Owners pull the main brush roller out of their cleaning robot to cut away hair. Its undriven end turns on a ball bearing, and this part holds that bearing still in the machine, yet comes out with the roller.

Datum: the roller's axis and the outer face of the bearing.
- Bearing: 6 mm bore, 13 mm outside, 5 mm wide, set flush in the end of the turning roller. Its inner ring is 8.2 mm across.
- Pocket in the machine: 18 mm wide at the axis and open below, with its roof 9 mm above the axis. Its sides draw in by 0.6° each toward the roof, where it is 17.8 mm wide.
- A removable guard closes the pocket 8.9 mm below the axis, and stands behind the part 7 mm from the bearing's face.
- Load: up to 6 N across the axis in a jam, at 1,100 rpm.

The part must not turn, and must go in by hand whichever way round it is held. Dust and hair are everywhere. 100,000 a year.

A square block can't turn in a nearly parallel pocket, and it fits in any of four positions. At 17.7 mm across it has 0.3 mm of play in the width at the axis, and about 0.15 mm higher up, where its corners begin to round, so it drops in by hand. It ends 7 mm behind the bearing, where the guard backs it.

A journal of 6.08 mm diameter and 5 mm length presses into the bearing's bore, with a 0.4 mm lead-in. A blind 2.4 mm hole leaves its wall about 1.8 mm thick. That avoids a thick lump at the root and lets the journal give a little under the press fit.

Between block and journal is a disc 8 mm across and 1 mm high. It touches only the bearing's inner ring and holds the block clear of the turning roller.

The block is hollowed from behind to 2 mm walls, so it shrinks evenly. Acetal suits the press fit and slides easily in the pocket. It is injection moulded in one shot.

The model, in FreeCAD:

```python
"""End cap. z along the roller, from the face of its bearing."""

import math
import FreeCAD as App
import Part
from FreeCAD import Vector

DRAFT = 0.6
LEAD_IN = 0.4  # chamfer at the journal's tip
IDLE_W = 18


def centred(w, h, r, z):
    """Outline of a rectangle with rounded corners, at height z."""
    x, y = w / 2, h / 2
    k = r * (1 - math.sqrt(0.5))
    return Part.Wire([
        Part.LineSegment(Vector(r - x, -y, z), Vector(x - r, -y, z)).toShape(),
        Part.Arc(Vector(x - r, -y, z), Vector(x - k, k - y, z), Vector(x, r - y, z)).toShape(),
        Part.LineSegment(Vector(x, r - y, z), Vector(x, y - r, z)).toShape(),
        Part.Arc(Vector(x, y - r, z), Vector(x - k, y - k, z), Vector(x - r, y, z)).toShape(),
        Part.LineSegment(Vector(x - r, y, z), Vector(r - x, y, z)).toShape(),
        Part.Arc(Vector(r - x, y, z), Vector(k - x, y - k, z), Vector(-x, y - r, z)).toShape(),
        Part.LineSegment(Vector(-x, y - r, z), Vector(-x, r - y, z)).toShape(),
        Part.Arc(Vector(-x, r - y, z), Vector(k - x, k - y, z), Vector(r - x, -y, z)).toShape(),
    ])


def drafted(w, h, r, root, tip):
    """The rounded rectangle drawn from root to tip; it narrows toward the tip by the mould's draft."""
    inset = abs(tip - root) * math.tan(math.radians(DRAFT))
    return Part.makeLoft([
        centred(w, h, r, root),
        centred(w - 2 * inset, h - 2 * inset, r - inset, tip),
    ], True, True)


def journal(d, root, tip):
    """A journal with a lead-in at the tip."""
    profile = [(0, root), (d / 2, root), (d / 2, tip - LEAD_IN), (d / 2 - LEAD_IN, tip), (0, tip), (0, root)]
    section = Part.Face(Part.makePolygon([Vector(r, 0, z) for r, z in profile]))
    return section.revolve(Vector(0, 0, 0), Vector(0, 0, 1), 360)


cap = drafted(IDLE_W - 0.3, IDLE_W - 0.3, 2, -1, -7)
cap = cap.cut(drafted(IDLE_W - 4.3, IDLE_W - 4.3, 1, -7, -3))
cap = cap.fuse(Part.makeCylinder(8 / 2, 1, Vector(0, 0, -1)))
cap = cap.fuse(journal(6.08, 0, 5))
cap = cap.cut(Part.makeCylinder(2.4 / 2, 3.4 + 3, Vector(0, 0, -3)))

result = cap.removeSplitter()
Part.show(result)
```
